A safety plug sits in a pressure cooker's lid, with its head above and its thread reaching into the steam space. This piece holds it from below.

- The plug's thread is M7 × 0.75 and stands 8.3 mm below the lid's underside. The plug is hollow, and its end must stay open to the steam.
- The lid is 3 mm thick, with a 7.2 mm hole in a flat about 18 mm across on the underside.
- The plug's own shoulder sets the squeeze of its seal, so this piece only has to clamp firmly.
- At 2.4 bar the steam pushes the plug up with about 10 N.
- Food splashes reach it, so little thread should lie bare.
- The plug is replaced after it has blown, with an ordinary spanner. 200,000 a year.

Ten newtons is almost nothing for an M7 thread, so cleaning and tightening decide the shape. It is a plain hexagon nut, threaded right through, which leaves the plug's end open.

At 7.5 mm high it covers all but 0.8 mm of the thread below the lid, and gives ten turns of engagement in a soft metal that will be undone and done up again. It is 11 mm across flats. Its corners, 12.7 mm apart, sit well inside the 18 mm flat and leave room for a spanner. They are taken off at 30° on both faces, so it can go on either way up.

Aluminium 5052 is cold formed from wire to the hexagon, then drilled and tapped in a jig. It is left bare.

CAD program (FreeCAD, mm):

```python
"""Plug nut."""

from math import cos, radians, sin, tan

import FreeCAD as App
import Part
from FreeCAD import Vector

PLUG_AF = 11
PLUG_D = 7
PLUG_NUT_H = 7.5


def slope(angle):
    return tan(radians(angle))


def hexagon_outline(across_flats, z0, z1):
    """The skin of revolution that takes a hexagon's corners off at 30 degrees."""
    r, corner = across_flats / 2 - 0.2, across_flats * 0.58
    rise = (corner - r) * slope(30)
    bottom = Part.makeCone(r, corner, rise, Vector(0, 0, z0))
    middle = Part.makeCylinder(corner, z1 - z0 - 2 * rise, Vector(0, 0, z0 + rise))
    top = Part.makeCone(corner, r, rise, Vector(0, 0, z1 - rise))
    return bottom.multiFuse([middle, top])


def hexagon(across_flats, z0, z1):
    radius = across_flats / cos(radians(30)) / 2
    points = [
        Vector(radius * cos(radians(a)), radius * sin(radians(a)), z0)
        for a in range(0, 360, 60)
    ]
    outline = Part.makePolygon(points + [points[0]])
    prism = Part.Face(outline).extrude(Vector(0, 0, z1 - z0))
    return prism.common(hexagon_outline(across_flats, z0, z1))


nut = hexagon(PLUG_AF, 0, PLUG_NUT_H).cut(Part.makeCylinder(PLUG_D / 2, PLUG_NUT_H))

result = nut
Part.show(result)
```
